Please design the piece that keeps a shaft bush in the wall of an air cylinder.

Datum: the wall's face, + into the cylinder. The bush's flange, 35.7 mm in diameter, is sunk in the wall and ends level with it. From there the bush goes on 22.5 mm into the cylinder, 29.5 mm in diameter. The wall has three M3 threads on a 43 mm circle, for cap screws.

Air at up to 0.4 MPa on the other side of the wall pushes the bush toward you with about 160 N, 50 times a minute. The flange is filled PTFE and would creep under a constant squeeze, so the screws must not clamp it.

The piston comes right up to the wall. It is hollow there: 56 mm in diameter and 24 mm deep. Dry air, up to 300 pumps a year.

A flat ring is enough, laser-cut from 304 sheet.

It lies on the wall itself, metal on metal, and only covers the sunken flange. The screws therefore keep their tension whatever the PTFE does, and the flange is loaded only when air pushes it.

The 30 mm hole passes the bush with 0.25 mm all round and leaves a 2.85 mm wide edge over the flange. Under 160 N that edge sees 160 / (π/4 x (35.7² - 30²)) = 0.5 MPa, little even for PTFE.

The outside is 53 mm. It supports the whole of each screw head on the 43 mm circle and stays 1.5 mm clear of the hollow piston all round.

Sheet of 3.04 mm is stiff between three screws. With the 3 mm heads it stands 6 mm high, a quarter of the depth there is. The three holes are 3.4 mm.

CAD program (FreeCAD, mm):

```python
"""Bush retainer. Is screwed down on the housing, over the bush's sunken flange."""

import math

import FreeCAD as App
import Part
from FreeCAD import Vector

BUSH_D = 30
BUSH_SCREWS = [
    (21.5 * math.cos(math.radians(a)), 21.5 * math.sin(math.radians(a)))
    for a in (90, 210, 330)
]
RETAINER_D = 53
RETAINER_T = 3.04
CLEAR = {3: 3.4, 4: 4.5, 8: 9}


def disc(d, z0, z1, x=0, y=0):
    return Part.makeCylinder(d / 2, z1 - z0, Vector(x, y, z0))


retainer = disc(RETAINER_D, 0, RETAINER_T)
retainer = retainer.cut(disc(BUSH_D, 0, RETAINER_T))
for x, y in BUSH_SCREWS:
    retainer = retainer.cut(disc(CLEAR[3], 0, RETAINER_T, x, y))

result = retainer
Part.show(result)
```
